The slider brings a module's motion out through a 64 mm slot that an 84 mm wide steel strip keeps sealed. Datum: slider's middle, on the module's top. Below, at -10 mm, is a carriage with M6 threads at (-49, ±22), (-5, ±21), (10, ±15), 6 mm pins at (-60, 0), (10, 0) and a grease inlet at (-23, 25). The load bolts on at height 14 mm: M5 at (±32, ±51.5), 5 mm pins at (0, ±51.5). It rolls the slider with up to 270 N m and presses with 470 N. The strip may rise 7 mm but must lie flat again 82 mm either way. Two guides, 50 x 10 x 6 mm, at x ±41 lift it; 18 x 4 mm magnets at x ±73 draw it down across 0.5 mm. A cap goes over it on M3 screws at (±65, ±52). Grease enters at one side. Width limit 120 mm. 600 a year.

The strip can't be cut, so the slider goes round it: a 60 mm neck through the slot, a bridge spreading out beneath the lifted strip, and two pads rising beside its edges. The pads are 90 mm apart, 3 mm clear of the strip each side.

The bridge has to fit between the covers and the strip, 1 mm clear of both, so it is 5 mm thick. The pad pressed down takes 270 / 0.103 + 470 / 2 = 2.9 kN, 21.5 mm out from the neck. Over the bridge's 94 mm length that is 157 MPa, which is why it is milled from 6061-T6, at about 275 MPa yield.

The M6 heads sink to -6 mm, out of the strip's way, on 4 mm of metal. Slots and round pockets set the guides' and magnets' heights. Narrow ears carry the cap's screws to x ±65 without blocking the strip's way down. An M6 nipple thread in one side leads through a 2.5 mm duct to the grease inlet.

The model, in build123d:

```python
"""Slider. The neck comes up through the opening, spreads out under the lifted strip, and rises beside its edges as two pads."""

from build123d import *

PITCH = {3: 0.5, 4: 0.7, 5: 0.8, 6: 1, 12: 1, 16: 1.5, 25: 1.5}
CLEARANCE = {3: 3.4, 4: 4.5, 5: 5.5, 6: 6.6}
COUNTERBORE = {3: 6, 4: 8, 5: 10, 6: 11}
STRIP_RISE = 7
SLIDER_W, PAD_L, PAD_W, PAD_TOP, PAD_R = 116, 94, 13, 14, 3
TOOL_X, TOOL_Y = 32, 51.5  # four M5 and two dowel holes 5 H7
SIDE_HOLE_X, SIDE_HOLE_Z = 5.5, 7
NECK_L, NECK_W, NECK_BOTTOM, NECK_TOP = 166, 60, -10, -1
BRIDGE_BOTTOM, BRIDGE_TOP, EAR_L, INSIDE_R = 1, 6, 140, 3.2
SLIDER_SCREWS, SLIDER_SEAT = [(-49, 22), (-5, 21), (10, 15)], -6  # three pairs of M6, and the level under their heads
SLIDER_DOWELS = [(-60, 0), (10, 0)]
GUIDE_X = 41
GUIDE_L = 50
GUIDE_W = 10
GUIDE_T = 6
GUIDE_SCREW_Y = 12
MAGNET_X, MAGNET_D, MAGNET_T, MAGNET_GAP = 73, 18, 4, 0.5
HOOD_SCREW_X = 65
HOOD_SCREW_Y = 52
GREASE_X, GREASE_Y, NIPPLE_Z = -23, 25, 5
DUCT_D, DUCT_Z = 2.5, 3.8
GREASE_WAY_D = 3
UP = (Align.CENTER, Align.CENTER, Align.MIN)
DOWN = (Align.CENTER, Align.CENTER, Align.MAX)


def pair(x, y):
    return [(x, -y), (x, y)]


def quad(x, y):
    return pair(-x, y) + pair(x, y)


def mirrored(spots):
    return [spot for x, y in spots for spot in pair(x, y)]


def across(y, z):
    return [(-y, z), (y, z)]


def on_z(z, spots, way=1):
    """Places (x, y) on a face at z that looks up, or down."""
    return [Location((x, y, z), (0 if way > 0 else 180, 0, 0)) for x, y in spots]


def on_y(y, spots, way=1):
    """Places (x, z) on a face at y that looks along y, or against it."""
    return [Location((x, y, z), (-90 * way, 0, 0)) for x, z in spots]


SLIDER_HOLES = mirrored(SLIDER_SCREWS)
MAGNETS = [(-MAGNET_X, 0), (MAGNET_X, 0)]
THREAD = {"cover": 7, "clamp": 7.5, "base end": 10, "slider": 13.5, "nut": 11.5, "motor": 10.5, "flag": 6, "guide": 5.5, "side": 4.5,
          "tail block": 13.5, "tray": 7.5, "nipple": 6, "chain bracket": 10.5}


def hole(places, d, depth):
    with Locations(*places):
        Cylinder(d / 2, depth, align=DOWN, mode=Mode.SUBTRACT)


def tapped(places, d, depth, blind=True):
    hole(places, d, depth)
    if blind:
        hole(places, d - PITCH[d], depth + 2 * PITCH[d])


def counterbored(places, d, depth, sink):
    hole(places, CLEARANCE[d], depth)
    hole(places, COUNTERBORE[d], sink)


def slab(x0, x1, width, z0, z1, y=0, mode=Mode.ADD):
    with Locations(((x0 + x1) / 2, y, z0)):
        Box(x1 - x0, width, z1 - z0, align=UP, mode=mode)


with BuildPart() as slider:
    slab(-NECK_L / 2, NECK_L / 2, NECK_W, NECK_BOTTOM, NECK_TOP)
    slab(-PAD_L / 2, PAD_L / 2, NECK_W, NECK_TOP, BRIDGE_BOTTOM)
    with BuildSketch(Plane.XY.offset(BRIDGE_BOTTOM)):
        Rectangle(EAR_L, SLIDER_W)
        with Locations((-PAD_L, 0), (PAD_L, 0)):
            RectangleRounded(PAD_L, SLIDER_W - 2 * PAD_W, INSIDE_R, mode=Mode.SUBTRACT)
    extrude(amount=BRIDGE_TOP - BRIDGE_BOTTOM)
    with BuildSketch(Plane.XY.offset(BRIDGE_TOP)):
        with Locations(*pair(0, TOOL_Y)):
            RectangleRounded(PAD_L, PAD_W, PAD_R)
    extrude(amount=PAD_TOP - BRIDGE_TOP)
    with BuildSketch(Plane.XY.offset(STRIP_RISE - GUIDE_T)):
        with Locations((-GUIDE_X, 0), (GUIDE_X, 0)):
            SlotOverall(GUIDE_L + 0.2, GUIDE_W + 0.2, rotation=90)
    extrude(amount=GUIDE_T, mode=Mode.SUBTRACT)
    hole(on_z(NECK_TOP, MAGNETS), MAGNET_D + 0.2, NECK_TOP + MAGNET_GAP + MAGNET_T)
    tapped(on_z(NECK_TOP, MAGNETS), 3, NECK_TOP - NECK_BOTTOM, blind=False)
    tapped(on_z(STRIP_RISE - GUIDE_T, quad(GUIDE_X, GUIDE_SCREW_Y)), 3, THREAD["guide"])
    counterbored(on_z(BRIDGE_TOP, SLIDER_HOLES), 6, BRIDGE_TOP - NECK_BOTTOM, BRIDGE_TOP - SLIDER_SEAT)
    hole(on_z(BRIDGE_TOP, SLIDER_DOWELS), 6, BRIDGE_TOP - NECK_BOTTOM)
    tapped(on_z(PAD_TOP, quad(TOOL_X, TOOL_Y)), 5, PAD_TOP - BRIDGE_BOTTOM, blind=False)
    hole(on_z(PAD_TOP, pair(0, TOOL_Y)), 5, PAD_TOP - BRIDGE_BOTTOM)
    tapped(on_z(BRIDGE_TOP, quad(HOOD_SCREW_X, HOOD_SCREW_Y)), 3, BRIDGE_TOP - BRIDGE_BOTTOM, blind=False)
    for way in (-1, 1):
        tapped(on_y(way * SLIDER_W / 2, across(SIDE_HOLE_X, SIDE_HOLE_Z), way), 3, THREAD["side"])
    tapped(on_y(SLIDER_W / 2, [(GREASE_X, NIPPLE_Z)]), 6, THREAD["nipple"])
    hole(on_y(SLIDER_W / 2, [(GREASE_X, DUCT_Z)]), DUCT_D, SLIDER_W / 2 - GREASE_Y)
    hole(on_z(NECK_BOTTOM, [(GREASE_X, GREASE_Y)], -1), GREASE_WAY_D, DUCT_Z - NECK_BOTTOM)

result = slider.part
```
